This part joins a servo motor to its machine and carries the front bearing. Depths run rearward from the machine's seat.

- Machine: 60 mm square, 50 H7 bore 3 mm deep or more, four M5 screws on a 70 mm circle, on the diagonals.
- Shaft seal: 32 mm outside, depth 3 to 8, with a DIN 472 32 x 1.2 ring before it.
- Bearing: 32 mm outside, depth 9.5 to 18.5. A flat plate clamps its rear face with three M2.5 screws at radius 19, at 15°, 135° and 255°.
- Motor housing: face at 7, bore 54; O-ring 52 x 1; 2.5 mm dowel at (26.1, -16.3).
- Four M3 cap screws at (26.1, 16.3) and its quarter turns; head seats at depth 5.
- Loads: 251 N radial, 140 N forward, 3.81 N m.
- 100 °C, splashes; 30,000 a year.

Ribs, bosses and pockets on both sides, at 30,000 a year, call for die casting in A380. The die leaves 0.5 mm on most of the faces that locate something, and turning finishes them.

From the rear I turn the spigot, its O-ring groove and the bearing seat; from the front, the 50 mm pilot and the seal bore. A 1.5 mm lip between seal and bearing takes the forward thrust. The bearing seat is 31.995 mm, tight on the ring when cold. The hub ends at 18.3, so the ring stands 0.2 mm proud and the plate clamps the bearing, not the casting.

Solid metal between hub and pilot would be thick and cool slowly. Ring pockets from both sides leave a 3.5 mm web, stiffened by eight ribs in front and six behind. Three bosses take the plate's screws. Under each tie screw head 2 mm of metal remains.

CAD program (CadQuery, mm):

```python
"""Front flange."""

import math
import cadquery as cq

FRAME = 60
FLANGE_T = 7
TIE_AT = (26.1, 16.3)
TIE_HOLE = 3.4
TIE_SINK_D = 5.8
TIE_SINK = 5
LEAD_IN = 0.5
STOCK, GATE_STOCK = 0.5, 0.8  # on cast faces that are machined; the gate lies in the thicker layer
SPIGOT_L, SPIGOT_WALL, SPIGOT_PLAY = 4, 2, 0.05
GROOVE_W = 1.4
GROOVE_DEPTH = 0.75
GROOVE_FROM = 1.2
DOWEL_AT = (26.1, -16.3)
DOWEL_D = 2.5
DOWEL_IN = 4
DOWEL_FIT = 0.02
FLANGE_R, FLANGE_DRAFT = 5, 1.5
BOLT_CIRCLE, BOLT_HOLE, BOLT_CHAMFER_D = 70, 5.5, 6.4
PILOT_D, PILOT_H = 50, 3
POCKET_OUT_D, POCKET_IN_D, POCKET_Z = 46.8, 36.2, 2
RIBS, RIB_W, RIB_Z, RIB_FILLET = 8, 1.8, -2, 0.5
SEAL_D, SEAL_Z, SEAL_W = 32, 3, 5
BORE_CLIP_D = 33.7
BORE_CLIP_T = 1.2
LIP_D, FRONT_HUB_D, FRONT_WEB_Z, HUB_RIBS = 29, 38, 5.5, 6
FRONT_BEARING, FRONT_BEARING_Z = (15, 32, 9, 20.4), 9.5  # 6002-2RS C3, locates the shaft
FRONT_SEAT_END = FRONT_BEARING_Z + FRONT_BEARING[2]
FRONT_HUB_Z = FRONT_SEAT_END - 0.2      # the outer ring stands proud of the hub, so that the plate clamps it
PLATE_SCREW_R = 19
PLATE_BOSS_D = 5.6
PLATE_ANGLE = 15
CLIP_PLAY = 0.1
FRONT_SEAT_D = FRONT_BEARING[1] - 0.005
FRONT_BORE_D = 54
TAPS = {"tie": (3, 6.5, 8), "cover": (3, 6, 7.5), "elbow": (2.5, 5.8, 7.2), "encoder": (2.5, 5, 6.4), "earth": (3, 6.2, 7.7),
        "plate": (2.5, 5.3, 6.7)}  # size, thread, drill
PITCH = {2.5: 0.45, 3: 0.5, 5: 0.8}


def tan(degrees):
    return math.tan(math.radians(degrees))


def turned(point, degrees):
    c, s = math.cos(math.radians(degrees)), math.sin(math.radians(degrees))
    return (point[0] * c - point[1] * s, point[0] * s + point[1] * c, *point[2:])


def ring_of(point, count, first=0):
    return [turned(point, first + 360 * k / count) for k in range(count)]


BOLT_HOLES = ring_of((BOLT_CIRCLE / 2, 0), 4, 45)
TIE_HOLES = ring_of(TIE_AT, 4)
PLATE_HOLES = ring_of((PLATE_SCREW_R, 0), 3, PLATE_ANGLE)


def outline(corners):
    """A sketch through the corners, rounded where they have a radius."""
    sketch = cq.Sketch().polygon([c[:2] for c in (*corners, corners[0])])
    for x, y, radius in (c for c in corners if len(c) > 2):
        sketch = sketch.reset().vertices(cq.selectors.NearestToPointSelector((x, y, 0))).fillet(radius)
    return sketch.reset()


def revolved(*corners):
    """A solid of (radius, z) corners, revolved about z."""
    return cq.Workplane("XZ").placeSketch(outline(corners)).revolve(360, (0, 0, 0), (0, 1, 0))


def copies(shape, points):
    """The shape at each of the points."""
    return cq.Workplane("XY").pushPoints(points).eachpoint(shape)


def spigot_contour(d, face, way):
    """A spigot for a bore of d, from its tip to the face that it stands on; way is +1 if it points to the rear."""
    r, tip = (d - SPIGOT_PLAY) / 2, face + way * SPIGOT_L
    return [(r - LEAD_IN, tip), (r, tip - way * LEAD_IN), (r, face)]


def spigot_groove(d, face, way):
    root, near, far = d / 2 - GROOVE_DEPTH, face + way * GROOVE_FROM, face + way * (GROOVE_FROM + GROOVE_W)
    return revolved((root, near), (d, near), (d, far), (root, far))


def cast_boss(r, face, tip):
    """A drafted boss of radius r at its tip, with a fillet at the face that it stands on."""
    foot, within = r + abs(tip - face) * tan(2), face - math.copysign(0.4, tip - face)
    return revolved((0, tip), (r, tip), (foot, face, 0.6), (foot + 0.8, face), (foot + 0.8, within), (0, within))


def drilled(d, depth, thread=None, thread_depth=0):
    """A blind hole from z = 0 downward with its drill point; a thread is plain, at its major diameter."""
    mouth = [(thread / 2, 0), (thread / 2, -thread_depth), (d / 2, -thread_depth)] if thread else [(d / 2, 0)]
    return revolved((0, 0), *mouth, (d / 2, -depth), (0, -depth - d / 2 / tan(59)))


def tapped(name):
    size, thread_depth, depth = TAPS[name]
    return drilled(size - PITCH[size], depth, size, thread_depth)


def joins_rib(edge, radii, floor, tip, count, first):
    """Whether a rib meets its pocket at the edge; the long edges at the rib's tip do not count."""
    x, y, z = edge.Center().toTuple()
    r = math.hypot(x, y)
    off = math.remainder(math.degrees(math.atan2(y, x)) - first, 360 / count)
    if not (radii[0] < r < radii[1] and r * abs(math.sin(math.radians(off))) < 1.6):
        return False
    if not min(floor, tip) - 0.1 < z < max(floor, tip) + 0.1:
        return False
    return edge.geomType() != "LINE" or abs(z - floor) < 0.1


DOWEL_SEAT_L = DOWEL_IN + 0.6
FLANGE_REAR_BORE = [(FRONT_SEAT_D / 2 + LEAD_IN, FRONT_HUB_Z), (FRONT_SEAT_D / 2, FRONT_HUB_Z - LEAD_IN), (FRONT_SEAT_D / 2, FRONT_BEARING_Z),
                    (LIP_D / 2, FRONT_BEARING_Z), (LIP_D / 2, SEAL_Z + SEAL_W)]
FLANGE_FRONT_BORE = [(SEAL_D / 2 + 0.3, -PILOT_H), (SEAL_D / 2, 0.3 - PILOT_H), (SEAL_D / 2, SEAL_Z + SEAL_W)]
FLANGE_PILOT = [(PILOT_D / 2 - 0.3, -PILOT_H), (PILOT_D / 2, 0.3 - PILOT_H), (PILOT_D / 2, 0)]


def flange_casting():
    """The front flange as it leaves the die, which parts at the back of the plate."""
    back, spigot, lip = FLANGE_T + GATE_STOCK, FRONT_BORE_D / 2, SEAL_Z + SEAL_W + (FRONT_BEARING_Z - SEAL_Z - SEAL_W) / 2
    casting = (
        cq.Workplane("XY", origin=(0, 0, back))
        .placeSketch(cq.Sketch().rect(FRAME, FRAME).vertices().fillet(FLANGE_R).reset())
        .extrude(-back - STOCK, taper=FLANGE_DRAFT)
        # Pilot ring in front; bearing hub and spigot behind
        .union(cast_boss(PILOT_D / 2 + STOCK, -STOCK, -PILOT_H))
        .union(cast_boss(spigot + STOCK, back, FLANGE_T + SPIGOT_L))
        .union(revolved((0, FLANGE_T), (FRONT_HUB_D / 2 + 0.5, FLANGE_T), (FRONT_HUB_D / 2, FRONT_HUB_Z + STOCK), (0, FRONT_HUB_Z + STOCK)))
    )
    # Ring pockets on both sides
    inner, outer, top = FRONT_HUB_D / 2 + 0.5, spigot - SPIGOT_WALL, FLANGE_T + SPIGOT_L
    casting = (
        casting
        .cut(revolved((POCKET_IN_D / 2, -PILOT_H), (POCKET_OUT_D / 2, -PILOT_H), (POCKET_OUT_D / 2 - 0.4, POCKET_Z, 0.8), (POCKET_IN_D / 2 + 0.4, POCKET_Z, 0.8)))
        .cut(revolved((inner - 0.2, top + 0.5), (outer, top + 0.5), (outer - 0.45, FRONT_WEB_Z, 0.8), (inner + 0.25, FRONT_WEB_Z, 0.8)))
    )
    # Ribs across both pockets
    for radii, floor, tip, count, first in (((POCKET_IN_D / 2 - 0.5, POCKET_OUT_D / 2 + 0.5), POCKET_Z, RIB_Z, RIBS, 180 / RIBS),
                                            ((inner - 1, outer + 0.5), FRONT_WEB_Z, top - 1, HUB_RIBS, PLATE_ANGLE)):
        root = floor + math.copysign(0.5, floor - tip)
        rib = outline([(-RIB_W / 2 - 0.4, root), (RIB_W / 2 + 0.4, root), (RIB_W / 2, tip, 0.5), (-RIB_W / 2, tip, 0.5)])
        bar = cq.Workplane("YZ", origin=(radii[0], 0, 0)).placeSketch(rib).extrude(radii[1] - radii[0])
        for k in range(count):
            casting = casting.union(bar.rotate((0, 0, 0), (0, 0, 1), first + 360 * k / count))
        casting = casting.edges().filter(lambda e: joins_rib(e, radii, floor, tip, count, first)).fillet(RIB_FILLET)
    # Bosses for the bearing plate's screws
    boss = cq.Solid.makeCone(PLATE_BOSS_D / 2 + 0.4, PLATE_BOSS_D / 2, FRONT_HUB_Z + STOCK - FRONT_WEB_Z + 0.5)
    casting = casting.union(copies(boss, [(x, y, FRONT_WEB_Z - 0.5) for x, y in PLATE_HOLES]))
    # Cored bore and mounting holes
    seat, seal = FRONT_BEARING[1] / 2, SEAL_D / 2
    core = cq.Solid.makeCone(BOLT_HOLE / 2 - 0.25, BOLT_HOLE / 2 - 0.8, back + STOCK)
    return (
        casting
        .cut(revolved((0, -PILOT_H), (seal - 0.3, -PILOT_H), (seal - 0.9, SEAL_Z + SEAL_W - STOCK, 0.8), (LIP_D / 2 - 0.4, SEAL_Z + SEAL_W - STOCK), (LIP_D / 2 - 0.5, lip),
                      (LIP_D / 2 - 0.4, FRONT_BEARING_Z + STOCK), (seat - 0.95, FRONT_BEARING_Z + STOCK, 0.8), (seat - 0.3, FRONT_HUB_Z + STOCK), (0, FRONT_HUB_Z + STOCK)))
        .cut(copies(core, [(x, y, -STOCK) for x, y in BOLT_HOLES]))
    )


clip = SEAL_Z - BORE_CLIP_T - CLIP_PLAY
spigot = spigot_contour(FRONT_BORE_D, FLANGE_T, 1)
front = cq.Workplane(cq.Plane(origin=(0, 0, 0), xDir=(1, 0, 0), normal=(0, 0, -1)))
flange = (
    flange_casting()
    # Turned from the rear: spigot, back face, hub end and bearing seat
    .cut(revolved(*spigot, (FRAME, FLANGE_T), (FRAME, spigot[0][1])))
    .cut(spigot_groove(FRONT_BORE_D, FLANGE_T, 1))
    .cut(revolved((0, FRONT_HUB_Z + 1), (FRAME, FRONT_HUB_Z + 1), (FRAME, FRONT_HUB_Z), *FLANGE_REAR_BORE, (0, SEAL_Z + SEAL_W)))
    # Turned from the front: pilot, face, seal bore and ring groove
    .cut(revolved(*FLANGE_PILOT, (FRAME, 0), (FRAME, -PILOT_H)))
    .cut(revolved((0, -PILOT_H), *FLANGE_FRONT_BORE, (0, SEAL_Z + SEAL_W)))
    .cut(revolved((0, SEAL_Z), (BORE_CLIP_D / 2, SEAL_Z), (BORE_CLIP_D / 2, clip), (0, clip)))
    .copyWorkplane(front)
    .pushPoints([(x, -y) for x, y in BOLT_HOLES])
    .cskHole(BOLT_HOLE, BOLT_CHAMFER_D, 90)
    .pushPoints([(x, -y) for x, y in TIE_HOLES])
    .cboreHole(TIE_HOLE, TIE_SINK_D, TIE_SINK)
    # Drilled from the rear
    .cut(copies(tapped("plate").val(), [(x, y, FRONT_HUB_Z) for x, y in PLATE_HOLES]))
    .cut(drilled(DOWEL_D - DOWEL_FIT, DOWEL_SEAT_L).translate((*DOWEL_AT, FLANGE_T)))
)

result = flange
```
